- Joins a boat winch's strap to the bow eye.
- Datum: the middle of the eye that takes the strap's loop, with x along the pull.
- Strap: 50 mm webbing, 1 mm thick, which gathers to about 13 × 5 mm in the loop. It is sewn through this part and must not be cut by it.
- Bow eye: 12 mm round bar, 40 mm inside.
- A sprung latch closes the mouth. It pivots on a 5 mm rivet at x = 19.5 mm, 9.8 mm to the mouth's side, and its end swings at 35 mm from there. It is 12.2 mm wide inside, and a spring coil needs 4.2 mm on each side of the pivot's support.
- Pull: 4.45 kN, with jerks.
- Salt water, and dragging over concrete.
- 60,000 a year.

Jerks and a curved, bent section call for a tough steel with its grain running round the bend. So the hook is drop-forged in 42CrMo4, quenched and tempered, and zinc plated. In so thin a section this steel usually has 1100 MPa or more, and hydrogen from the plating bath can then make it crack under load. So it is baked at about 200 °C straight after plating, before the zinc is passivated.

The parting plane is flat and lies in the middle of the 9 mm body. The sides have 7 degrees of draft and the edges are rounded by 2 mm. The eye has a 17.5 mm bore in a ring 7 mm thick. Its bore is rounded to both sides, but trimming the forging leaves a burr round the middle of the bore, where the webbing bears. That line must be ground or tumbled smooth before plating, or it cuts the strap.

The mouth is about 25 mm wide between shank and tip. That passes the 12 mm bar with the latch folded inward. The tip slopes, and its inner side is the latch's stop.

The latch's lug is only 3 mm thick, which leaves 4.6 mm on each side for the coils. Its 5.2 mm hole is drilled after forging.

The model, in CadQuery:

```python
"""Hook."""

from math import radians, tan
import cadquery as cq

HOOK_T = 9
HOOK_DRAFT = 7
HOOK_EDGE = 2
EYE_D, EYE_BORE, EYE_T = 29, 17.5, 7
HOOK_OUTLINE = [(9.2, 8, 3), (18, 4, 6), (46, 24.5, 36), (77, 21.5, 28), (92, 2, 21), (83, -20, 24), (68, -25.5, 26), (55, -25.5, 15),
                (47, -30, 2.9), (43.8, -24.7, 2.9), (58, -15.5, 40), (72.5, -8, 10), (69, 7, 14), (54, 13.5, 14), (29, -4.5, 10), (9.2, -5.5, 3)]
LATCH_PIN = (19.5, -9.8)
BOSS_D = 9.6
BOSS_T = 3
PIN_HOLE = 5.2


def rounded(corners):
    """A sketch whose corners each have their own radius."""
    points = [c[:2] for c in corners]
    sketch = cq.Sketch().polygon(points + points[:1])
    for x, y, radius in corners:
        if radius:
            sketch = sketch.reset().vertices(cq.selectors.NearestToPointSelector((x, y, 0))).fillet(radius)
    return sketch.reset()


def turned(corners):
    """A solid of revolution about z from (radius, z, corner radius)."""
    return cq.Workplane("XZ").placeSketch(rounded(corners)).revolve(360, (0, 0, 0), (0, 1, 0))


def hook_forging():
    slope = EYE_T / 2 * tan(radians(HOOK_DRAFT))
    bore, rim = EYE_BORE / 2, EYE_D / 2
    boss = (
        cq.Workplane("XY")
        .center(LATCH_PIN[0], LATCH_PIN[1] + BOSS_D / 4)
        .slot2D(BOSS_D * 1.5, BOSS_D, 90)
        .extrude(BOSS_T / 2, taper=HOOK_DRAFT)
    )
    half = (
        cq.Workplane("XY")
        .placeSketch(rounded(HOOK_OUTLINE))
        .extrude(HOOK_T / 2, taper=HOOK_DRAFT)
        .faces(">Z")
        .edges()
        .fillet(HOOK_EDGE)
        .union(boss)
    )
    eye = turned([(bore, 0, 0), (bore + slope, -EYE_T / 2, 2.4), (rim - slope, -EYE_T / 2, 2.4), (rim, 0, 0), (rim - slope, EYE_T / 2, 2.4), (bore + slope, EYE_T / 2, 2.4)])
    return half.mirror("XY", union=True).union(eye)


pin_hole = cq.Workplane("XY").center(*LATCH_PIN).circle(PIN_HOLE / 2).extrude(HOOK_T, both=True)

result = hook_forging().cut(pin_hole)
```
